Near each arm of a folding quadcopter, a post holds two 1.5 mm body plates exactly 21 mm apart. An M2.5 x 6 mm button-head screw comes through a 2.7 mm hole in each plate into the post's ends, and either plate may be taken off for repair many times. An arm at full thrust tries to part the plates with up to 84 N; the aircraft works outdoors, and 8,000 posts a year are needed.

The thread has to survive repeated repairs, so the post is metal: aluminium 6061-T6, turned and tapped from bar and anodised against weather.

It is a plain round, 5 mm in diameter and 21 mm long. Round the M2.5 thread that leaves a wall of 1.25 mm. Even if one post took the whole 84 N, the section there of 14.7 mm² would see under 6 MPa.

Each screw reaches 6 − 1.5 = 4.5 mm into the post. The thread is 6 mm deep, so the screw clamps the plate before it runs out of thread, and the drill goes to 8 mm to give the tap room. The two holes leave 5 mm of solid metal in the middle. Both ends are chamfered 0.3 mm, so that no burr holds the plate off its seat. The two ends are alike, and the post can go in either way up.

The part in FreeCAD (millimetres):

```python
"""Frame post."""

import FreeCAD as App
import Part
from FreeCAD import Vector

GAP = 21  # between the main plates
POST_D, POST_TAP, POST_DRILL, POST_EDGE = 5, 6, 8, 0.3
UP = Vector(0, 0, 1)
DOWN = Vector(0, 0, -1)
length = GAP

part = Part.makeCylinder(POST_D / 2, length)
part = part.makeChamfer(POST_EDGE, [e for e in part.Edges if isinstance(e.Curve, Part.Circle)])
if length < 2 * POST_DRILL:
    part = part.cut(Part.makeCylinder(1.25, length))
else:
    for base, direction in ((Vector(0, 0, 0), UP), (Vector(0, 0, length), DOWN)):
        part = part.cut(Part.makeCylinder(1.25, POST_TAP, base, direction))
        part = part.cut(Part.makeCylinder(1.025, POST_DRILL, base, direction))

result = part
Part.show(result)
```
